- Rear half of a walking toy robot's pelvis shell. Heights are from the hip axis, depths from the upright plane through it.
- The front shell meets it on that plane. Its three 5.5 mm bosses, with 2.1 mm pilot holes, stand 1 mm proud at 20.5 mm each side, 29.8 up, and on the centre line, 11.5 down.
- Hip frame inside: 15 mm wide, reaching 19 mm back between heights -4.5 and 4. Its round neck, 10.6 mm across, stands on the waist's axis and ends at height 43.
- Out through each side: a 12 mm lever hub on the hip axis, a 4 mm rod 15 mm back, and lamp wires.
- The torso turns endlessly on this shell. Its floor lies between heights 40 and 44.8, with a 20.3 mm bore and an O-ring. A 25 mm slip ring lies at 46.6.
- The thighs swing 17 mm from the centre line at hip height, and lean in to 16.6 mm at 13 mm up.
- Mirror-silver outside; 200,000 a year.

Everything inside is assembled before this half arrives from behind, so each opening has to start at the joint plane. The lever hubs get half bores of 6.2 mm radius, and the rear rod a slot that runs back to 17.3 mm. The wires share that slot.

I mould it in ABS with 1.6 mm walls and metallise the outside. It leaves the mould straight backward without slides. Between the thighs it is 32.4 mm wide, which leaves 0.8 mm a side at hip height and 0.4 mm where the thighs lean in.

The raised plate on the back, between heights -5 and 21, is cored out from inside to a depth of 22.4 mm, 1.6 mm within its outline. Solid, it would be 2.6 to 3.4 mm thick and sink visibly under the mirror finish. The two frame ribs that stand in this hollow are 0.8 mm thick at their edges and 1 mm at the wall; ribs of 1.2 mm would be 1.4 mm there, nearly as thick as the wall, and would show too.

The torso is held by shape. A half neck of 10 mm radius passes its floor, and a flange of 12.5 mm radius begins at 45 mm, 0.2 mm above that floor. A raised rim on the flange centres the slip ring.

Two ribs, 3 mm either side of centre, stop 0.1 mm from the hip frame and keep it from shifting back or down. At 3.8 mm they would merge with the sides of the hollow near its lower end and make the wall thick again. Three tubes take the front shell's bosses, with the screw heads sunk in wells from behind.

CAD program (build123d, mm):

```python
"""Pelvis back. From the hip axis, x is across, y is up and z is backward; the joint plane is z = 0."""

from contextlib import contextmanager
from functools import cache
from itertools import groupby
from math import atan2, cos, degrees, hypot, pi, radians, sin, tan
from build123d import *

def rect(x0, x1, y0, y1):
    return [(x0, y0), (x1, y0), (x1, y1), (x0, y1)]


def both(half):
    """A symmetric outline from its right half."""
    return half + [(-x, *rest) for x, *rest in reversed(half) if x]


def even_rows(rows):
    """Rows (y, half width, height, fullness) of a hull that is the same on both sides."""
    return [(y, -half, half, top, full) for y, half, top, full in rows]


WALL, RIB, DRAFT = 1.6, 1.2, 1.5
SLOPE = tan(radians(DRAFT))
BOND = 0.05  # gap round the slip ring
SCREW_HOLE = 2.8
BOSS_D = 5.5
WELL_D = 5.4
TUBE_D = 7.8
SPIGOT, SCREW_SEAT = 1.0, 2.4  # a boss's reach into the other half, and the height of the screw's seat there
HIP_Z = 135
WAIST_Z = 174
IDLER_Y = 15
WAIST_D = 20
BELT = even_rows([(24.8, 30.5, 29, 0.6), (30, 31.1, 29.6, 0.6), (37.2, 31.6, 30, 0.6)])
GROIN_X = 16.2
GROIN = [(-18.6, 12, 11, 11), (-15.4, 14.8, 20.5, 19), (-8, GROIN_X, 24.5, 22), (8, GROIN_X, 26.5, 23), (31, GROIN_X, 25.4, 23)]  # height, half width, depth in front, depth behind
DECK_R, FLANGE_Y, FLANGE_TOP, FLANGE_R, FLANGE_RIM = 28.6, 45, 46.6, 12.5, 0.8
PELVIS_SCREWS = [(-20.5, 29.8), (20.5, 29.8), (0, -11.5)]
REAR_ROD_D = 4
HIP_HUB_D = 12
FRAME_TOP = 43
DRIVE_HUB_D = 7.6


def strip(a, b, width):
    """The outline of a bar from a to b."""
    side = Vector(0, 0, 1).cross(Vector(b) - Vector(a)).normalized() * width / 2
    return [(p.X, p.Y) for p in (Vector(a) - side, Vector(b) - side, Vector(b) + side, Vector(a) + side)]


def inset(points, by):
    """The corners of an outline, drawn either way round, with its sides moved in by one distance or by one each."""
    spots = [Vector(p[:2]) for p in points]
    steps = by if isinstance(by, list) else [by] * len(spots)
    way = 1 if sum(a.cross(b).Z for a, b in zip(spots, spots[1:] + spots[:1])) > 0 else -1
    inward = [Vector(0, 0, way).cross(b - a).normalized() for a, b in zip(spots, spots[1:] + spots[:1])]
    corners = []
    for k, spot in enumerate(spots):
        a, b, p, q = inward[k - 1], inward[k], steps[k - 1], steps[k]
        turn = a.cross(b).Z
        shift = a * p if abs(turn) < 1e-6 else Vector(p * b.Y - q * a.Y, q * a.X - p * b.X) / turn
        corners.append((spot + shift, turn * way > 0))
    return corners


def contour(points, by=0.0, r=0.0, height=lambda p: 0):
    """An outline moved in by so much, with its corners rounded by r or by their own third number."""
    corners, turns, edges = inset(points, by), [], []
    for k, (spot, convex) in enumerate(corners):
        back, on = corners[k - 1][0] - spot, corners[(k + 1) % len(corners)][0] - spot
        radius = points[k][2] if len(points[k]) > 2 else r
        if not radius:
            turns.append([spot])
            continue
        half = radians(back.get_angle(on)) / 2
        reach = max(radius - (by if convex else -by), 0.2) / tan(half)
        reach = reach if len(points[k]) > 2 else min(reach, 0.45 * back.length, 0.45 * on.length)
        middle = (back.normalized() + on.normalized()).normalized() * reach * (1 - sin(half)) / cos(half)
        turns.append([spot + back.normalized() * reach, spot + middle, spot + on.normalized() * reach])
    turns = [[Vector(p.X, p.Y, height(p)) for p in turn] for turn in turns]
    for turn, following in zip(turns, turns[1:] + turns[:1]):
        edges += [Edge.make_three_point_arc(*turn)] if len(turn) > 1 else []
        edges.append(Edge.make_line(turn[-1], following[0]))
    return Wire(edges)


def between(a, b):
    """The face between two edges: a plane or a cone where it can be."""
    if a.geom_type == GeomType.LINE:
        if abs((a @ 1 - a @ 0).cross(b @ 0 - a @ 0).normalized().dot(b @ 1 - a @ 0)) < 1e-7:
            return Face(Wire.make_polygon([a @ 0, a @ 1, b @ 1, b @ 0]))
    elif (b.arc_center - a.arc_center).cross(a.normal()).length + a.normal().cross(b.normal()).length < 1e-7:
        return Face.revolve(Edge.make_line(a @ 0, b @ 0), degrees(a.length / a.radius), Axis(a.arc_center, (a @ 0 - a.arc_center).cross(a % 0)))
    return Face.make_surface_from_curves(a, b)


def ruled(wires):
    """The solid between outlines of as many edges each."""
    sides = [between(a, b) for low, high in zip(wires, wires[1:]) for a, b in zip(low.edges(), high.edges())]
    return Solid(Shell([Face(wires[0]), *sides, Face(wires[-1])]))


WAITING = []  # for each body that is being drawn, its features as (mode, shape)


@contextmanager
def in_one_go():
    """Features that follow each other are added, or cut, together."""
    WAITING.append([])
    yield
    for mode, features in groupby(WAITING.pop(), lambda feature: feature[0]):
        add([solid for _, shape in features for solid in shape.solids()], mode=mode)


def Feature(solid, twin=False, lying=False, mode=Mode.ADD):
    """A solid that is added or cut; twin gives it on both sides of x = 0, and lying exchanges its x and y."""
    solid = solid.mirror(Plane((0, 0, 0), z_dir=(1, -1, 0))) if lying else solid
    WAITING[-1].append((mode, Compound([solid, solid.mirror(Plane.YZ)] if twin else [solid])))


def Plate(points, top, bevel=(0, 0), r=0.0, base=0.0, wall=0.0, tilt=(0, 0), draft=DRAFT, **how):
    """A drafted block with a bevel (rise, run) round its top; tilt is the top's rise along x and y from the outline's middle. With wall, the room inside it."""
    middle = sum((Vector(p[:2]) for p in points), Vector()) / len(points)
    rise, run = bevel
    if wall and rise:
        lean = atan2(run, rise)
        rise, run = max(rise - wall * (1 - tan(lean / 2)), 0.3), max(run - wall * (1 - tan(pi / 4 - lean / 2)), 0.3)
    top -= wall * hypot(1, *tilt)
    level = lambda drop: lambda p: top - drop + (p - middle).dot(Vector(tilt))
    taper = wall + (max(level(rise)(Vector(p[:2])) for p in points) - base) * tan(radians(draft))
    wires = [contour(points, wall, r, lambda p: base), contour(points, taper, r, level(rise))]
    Feature(ruled(wires + ([contour(points, taper + run, r, level(0))] if rise else [])), **how)


def Pocket(points, floor, top=45.0, r=0.0, tilt=(0, 0), draft=DRAFT, mode=Mode.SUBTRACT, **how):
    """A cut that widens upward from its floor: a recess in a skin, or a rib in a core."""
    middle, spread = sum((Vector(p[:2]) for p in points), Vector()) / len(points), (top - floor) * tan(radians(draft))
    level = lambda height: lambda p: height + (p - middle).dot(Vector(tilt))
    Feature(ruled([contour(points, 0, r, level(floor)), contour(points, -spread, r, level(top))]), mode=mode, **how)


def Post(at, d, start, end, draft=0.6, **how):
    """A round boss, pin or hole, d across at z = start and narrowing toward z = end (widening, if draft is negative)."""
    far = d / 2 - abs(end - start) * tan(radians(draft))
    seat = Plane((*at, start), x_dir=(cos(1), sin(1), 0), z_dir=(0, 0, end - start))
    Feature(Solid.make_cone(d / 2, far, abs(end - start), seat) if draft else Solid.make_cylinder(d / 2, abs(end - start), seat), **how)


def Barrel(steps, at=0.0, **how):
    """Half of a turned shape that lies on the parting plane along y: steps are (y, radius). Its end faces are coned for draft."""
    line = [(steps[0][0] - steps[0][1] * SLOPE, 0), *steps, (steps[-1][0] + steps[-1][1] * SLOPE, 0)]
    Feature(Solid.revolve(Face(Wire.make_polygon([(at + r, y) for y, r in line])), 180, Axis((at, 0, 0), (0, -1, 0))), **how)


def Drum(radius, start, end, **how):
    """Half of a disc that lies on the parting plane, from start to end along y, with drafted flat faces."""
    disc = Solid.make_cylinder(radius, end - start + 2, Plane((0, start - 1, 0), x_dir=(0, 0, -1), z_dir=(0, 1, 0)))
    faces = ruled([contour(rect(-99, 99, start, end), z * SLOPE / 2.2, 0, lambda p: z) for z in (0, radius + 1)])
    Feature(disc.intersect(faces).solid(), **how)


def Facets(rows, wall=0.0, r=0.0, open_start=False, flowing=False, **how):
    """A faceted body along y through rows (y, [(x, z), ...]), each a line from the parting plane over the top and back. With wall, the room inside it."""
    wires = []
    for k, (y, line) in enumerate(rows):
        steps = []
        for i, (a, b) in enumerate(zip(line, line[1:])):
            normal = Vector(b[1] - a[1], a[0] - b[0]).normalized()
            rates = [(Vector(other[i]) + Vector(other[i + 1]) - Vector(a) - Vector(b)).dot(normal) / 2 / (at - y) for at, other in rows[max(k - 1, 0):k + 2] if at != y]
            steps.append(wall * hypot(1, sum(map(abs, rates)) / len(rates)))
        spots = [(p.X, p.Y) for p, _ in inset(line, steps + [0])]
        end = (k == 0) - (k == len(rows) - 1)
        y += -0.5 * bool(wall) if open_start and k == 0 else end * wall
        section = contour([(*spots[0], 0), *spots[1:-1], (*spots[-1], 0)], 0, r and max(r - wall, 0.4), lambda p: -y - end * p.Y * SLOPE)
        wires.append(section.rotate(Axis.X, 90))
    Feature(Solid.make_loft(wires).moved(Pos(0, 0, -0.1)).split(Plane.XY) if flowing else ruled(wires), **how)


def eased(rows, count):
    """Rows at even steps on curves that pass through the given ones and never overshoot them."""
    steps = [hypot(b[0] - a[0], max(abs(v - u) for u, v in zip(a[1:4], b[1:4]))) for a, b in zip(rows, rows[1:])]
    rates = [[(v - u) / h for u, v in zip(a, b)] for a, b, h in zip(rows, rows[1:], steps)]
    slopes = [rates[0], *([2 * p * q / (p + q) if p * q > 0 else 0 for p, q in zip(a, b)] for a, b in zip(rates, rates[1:])), rates[-1]]
    for i in range(count):
        s, k = i * sum(steps) / (count - 1), 0
        while k < len(steps) - 1 and s > steps[k]:
            s, k = s - steps[k], k + 1
        t, h = s / steps[k], steps[k]
        yield [(1 + 2 * t) * (1 - t) ** 2 * a + t * (1 - t) ** 2 * h * p + t * t * (3 - 2 * t) * b + t * t * (t - 1) * h * q for a, b, p, q in zip(rows[k], rows[k + 1], slopes[k], slopes[k + 1])]


@cache
def hull(rows, wall):
    rows = [list(row) for row in rows]
    slope = lambda k, i: (rows[min(k + 1, len(rows) - 1)][i] - rows[max(k - 1, 0)][i]) / (rows[min(k + 1, len(rows) - 1)][0] - rows[max(k - 1, 0)][0])
    rows = [[row[0], *(row[i] + wall * hypot(1, slope(k, i)) * (1 if i == 1 else -1) for i in (1, 2, 3)), row[4]] for k, row in enumerate(rows)]
    first, last, wires = rows[0][0] + wall, rows[-1][0] - wall, []
    rows[0][0], rows[-1][0] = first - 0.1, last + 0.1
    for y, x0, x1, top, full in eased(rows, 14):
        middle, reach, lean = (x0 + x1) / 2, full * (x1 - x0) / 2, full * top * SLOPE
        poles = [(x0, y, -0.3), (x0 + lean, y, full * top), (middle - reach, y, top), (middle + reach, y, top), (x1 - lean, y, full * top), (x1, y, -0.3)]
        wires.append(Wire([Edge.make_bspline(poles, [0, 0, 0, 0, 1, 1, 2, 2, 2, 2], 3), Edge.make_line(poles[-1], poles[0])]))
    return Solid.make_loft(wires).intersect(ruled([contour(rect(-99, 99, first, last), z * SLOPE, 0, lambda p: z) for z in (0, 60)])).solid()


def Hull(rows, wall=0.0, **how):
    """A smooth body along y through rows (y, x0, x1, height, fullness): 0.55 is an ellipse, 1 nearly square. With wall, the room inside it."""
    Feature(hull(tuple(rows), wall), **how)


def screw_wells(spots, seat=SCREW_SEAT):
    """In a skin: the wells that the screw heads sink into."""
    for spot in spots:
        Post(spot, WELL_D, seat, 45, draft=-0.6, mode=Mode.SUBTRACT)


def well_tubes(spots, seat=SCREW_SEAT):
    """In a core: the tubes round the wells, each with a socket for the other half's boss and the screw's hole."""
    for spot in spots:
        Post(spot, TUBE_D, 0, 45, draft=-0.6, mode=Mode.SUBTRACT)
    for spot in spots:
        Post(spot, BOSS_D + 0.15, 0, SPIGOT, draft=0)
        Post(spot, SCREW_HOLE, SPIGOT, seat, draft=0)


def tie(spot, width, reach):
    """In a core: joins a boss to the wall beside it, on both sides of x = 0."""
    Pocket(strip(spot, Vector(spot) + Vector(reach), width + 0.2), 0, 30, draft=0.6, twin=True)


def moulding(skin, core):
    with BuildPart() as piece:
        add(skin)
        add(core, mode=Mode.SUBTRACT)
    return piece.part


def pelvis_body(front, wall):
    line = lambda half, deep: [(-half, 0), (0.6 - half, deep - 2), (2.6 - half, deep), (half - 2.6, deep), (half - 0.6, deep - 2), (half, 0)]
    neck, deck = WAIST_D / 2, WAIST_Z - HIP_Z + 0.8
    with BuildPart() as body, in_one_go():
        Hull(BELT, wall)
        Facets([(y, line(half, ahead if front else behind)) for y, half, ahead, behind in GROIN], wall, 1.5)
        Facets([(y, [(-8.8, 0), (-8.4, deep - 2), (-6.4, deep), (6.4, deep), (8.4, deep - 2), (8.8, 0)]) for y, deep in ((-21, 13), (-18.4, 19.6), (-12, 19.6))], wall, 1.5)  # crotch
        if wall:
            Drum(DECK_R - wall, 30, deck - wall)
            Drum(neck - wall, 36, FLANGE_TOP + 1)
        else:
            Drum(DECK_R, 34, deck)
            Drum(neck, 36, FLANGE_Y + 1)
            Drum(FLANGE_R, FLANGE_Y, FLANGE_TOP)
            Drum(FLANGE_R + 1, FLANGE_TOP - FLANGE_RIM, FLANGE_TOP + FLANGE_RIM)  # centres the slip ring
        if front:
            Plate(both([(11.8, 25.4), (11, 37.4)]), 33.3, (1.5, 1.3), 2.4, base=20, wall=wall)  # buckle
            Plate(rect(-8, 8, -17.6, 8), 27.4, (0.8, 0.8), 1, base=12, wall=wall, tilt=(0, 0.27))  # front plate
    return body.part


def pelvis_seats(boss):
    """In a core: the feet of the belt's screw bosses, ribs round the hip frame and its neck, and the seats of the hip levers."""
    tie(PELVIS_SCREWS[1], boss, (0, -4.8))
    for x in (-3, 3):  # thin, and clear of the hollow's sides, so that they don't show in the finish
        Pocket(rect(x - 0.4, x + 0.4, -7.5, 12), 14, 30, draft=0.6)
    Pocket(rect(-RIB / 2, RIB / 2, 38.5, FRAME_TOP), 2, 12, draft=0.6)
    Drum(FLANGE_R + BOND, FLANGE_TOP - 0.15, FLANGE_TOP + 2)
    Barrel([(37, DRIVE_HUB_D / 2 + 1.6), (FRAME_TOP + 1, DRIVE_HUB_D / 2 + 1.6)])
    Facets([(-6.5, [(-4.6, 0), (-4.6, 19.1), (4, 19.1), (13, 17.5), (13, 0)]), (6.5, [(-4.6, 0), (-4.6, 19.1), (4, 19.1), (13, 17.5), (13, 0)])], lying=True)
    Barrel([(-GROIN_X - 1, HIP_HUB_D / 2 + 0.2), (GROIN_X + 1, HIP_HUB_D / 2 + 0.2)], lying=True)


@cache
def pelvis_back_form():
    with BuildPart() as skin, in_one_go():
        add(pelvis_body(False, 0))
        Plate(rect(-10, 10, 26, 36), 31, (1, 1), 1.2, base=26)
        Plate(both([(5.5, -5), (8, 21)]), 24, (0.9, 0.9), 1, base=20)
        screw_wells(PELVIS_SCREWS)
    with BuildPart() as core, in_one_go():
        add(pelvis_body(False, WALL))
        Plate(rect(-8.2, 8.2, 27.8, 34.2), 29.4, (0.5, 0.5), base=20)
        Plate(both([(5.5, -5), (8, 21)]), 24, base=20, wall=WALL)  # cores out the raised plate, before the ribs are cut into the core
        pelvis_seats(TUBE_D)
        Plate(rect(10, GROIN_X + 1, -REAR_ROD_D / 2 - 0.4, REAR_ROD_D / 2 + 0.4), IDLER_Y + REAR_ROD_D / 2 + 0.3, draft=0.6, twin=True)  # for the rear rod and the lamp wires
        well_tubes(PELVIS_SCREWS)
    return skin.part, core.part


result = moulding(*pelvis_back_form())
```
